- Holds a small plastic antenna cap in the end wall of an outdoor case and seals round it to IP67.
- All depths run from the wall's outer face at the rim; heights run down from the rim, where a flat cover closes.
- The cap's neck is 10 mm in diameter, 8 mm below the rim. Its outer shoulder, 12 mm across, sits 3.5 mm outside the face. Its bead, 11.2 mm across and tapering to 9.4, holds from 13 mm inside.
- The wall is 10.5 mm thick at the rim; below it both faces lean 1.5° into the case. Its notch is a U open to the rim, 20 wide and 17 deep with 9 mm corners.
- A keyway in the notch, 3.6 wide and centred 4 mm deep, measures 26 x 21.5 with 11.5 mm corners.
- Notch and keyway have these widths at the rim. Toward the bottom their sides lean in by 3° each, and the keyway's two faces by 1.5°.
- A 2 mm seal cord passes over the notch 8.5 mm deep, in a 2.5 x 1.5 groove.
- The cap is pushed in by hand from the outer side, before both drop into the notch.
- Weather, -40 to 65 °C; 200,000 a year.

Three joints have to be tight here. Cap to grommet and grommet to wall are made by squeezing one EPDM moulding; the seal cord closes the third, grommet to cover. The 9 mm bore stretches over the 10 mm neck, 0.5 mm a side. The neck of the grommet is 0.6 mm oversize in the notch at each side and at the bottom.

The body measures 16.5 mm from outer face to inner lip, exactly the length between the cap's shoulder and its bead, so the cap can't slide. A 0.7 mm chamfer opens the bore to 10.4 mm at the outer face, where the 9.4 mm tip of the bead enters.

A tongue fills the keyway and holds the grommet against push and pull. The flat top carries a groove for the seal cord; 2 mm of rubber remains between it and the bore. The outer flange is only 3.5 mm thick, since no cable has to be guided.

The part in build123d (millimetres):

```python
"""Antenna grommet. The origin lies on the wall's outer face at the rim; z points out of the case and y toward the cover."""

from math import radians, tan
from build123d import *

DRAFT = 1.5
CORE_DRAFT = 3
RIM = 10.5
SEAL_INSET = 8.5
GROOVE_WIDTH = 2.5
GROOVE_DEPTH = 1.5
AC_CABLE = 10
AC_DEPTH = 8
AC_BORES = [(0, -AC_DEPTH)]
AC_FLANGE = (24.5, 19, 11)
AC_NOTCH = (20, 17, 9)
AC_KEYWAY = (26, 21.5, 11.5)
DC_FLANGE_THICK = 3.5
LIP_THICK, LIP_PLAY, GROMMET_SQUEEZE, GROMMET_BORE = 2, 0.5, 0.6, 0.9  # the bore as a share of the antenna's neck
KEYWAY_INSET, KEYWAY_WIDTH, GROMMET_MOUTH = 4, 3.6, 0.7
LIP_FACE = -RIM - LIP_PLAY - LIP_THICK


def lean(length, angle=DRAFT):
    return length * tan(radians(angle))


def level(depth):
    """The plane at that depth under the rim; it looks away from the cover."""
    return Plane.XZ.offset(depth)


def u_outline(plane, width, depth, corner):
    with BuildSketch(plane) as outline:
        foot = width / 2 - lean(depth, CORE_DRAFT)
        Polygon((-width / 2, 0), (-foot, -depth), (foot, -depth), (width / 2, 0), align=None)
        fillet(outline.vertices().group_by(Axis.Y)[0], corner)
    return outline.sketch


def keyway(size):
    """A groove round the notch; the grommet's tongue fills it."""
    with BuildPart() as groove:
        extrude(u_outline(Plane.XY.offset(-KEYWAY_INSET), *size), KEYWAY_WIDTH / 2, both=True)
        draft(groove.faces().filter_by(Axis.Z), level(0), DRAFT)
    return groove.part


def grommet(notch, tongue, flange, thick, nose=None):
    """A neck with a tongue, which wedges into the notch between two flanges; the rim seal crosses its flat top."""
    width, depth, corner = notch
    with BuildPart() as body:
        extrude(u_outline(Plane.XY, flange[0], flange[1], flange[2]), thick)
        fillet(body.faces().sort_by(Axis.Z)[-1].edges().sort_by(Axis.Y)[:-1], 1.2)
        extrude(u_outline(Plane.XY, width + 2 * GROMMET_SQUEEZE, depth + GROMMET_SQUEEZE, corner + GROMMET_SQUEEZE), LIP_FACE)
        extrude(u_outline(Plane.XY.offset(LIP_FACE), *flange), LIP_THICK)
        add([keyway(tongue), nose] if nose else keyway(tongue))
        with Locations((0, 0, -SEAL_INSET)):
            Box(flange[0], 2 * GROOVE_DEPTH, GROOVE_WIDTH, mode=Mode.SUBTRACT)
    return body.part


with BuildPart() as body:
    add(grommet(AC_NOTCH, AC_KEYWAY, AC_FLANGE, DC_FLANGE_THICK))
    with Locations(*AC_BORES):
        Hole(GROMMET_BORE * AC_CABLE / 2)
    # Lead-in for the cap's bead
    chamfer(body.faces().sort_by(Axis.Z)[-1].inner_wires().edges(), GROMMET_MOUTH)

result = body.part
```
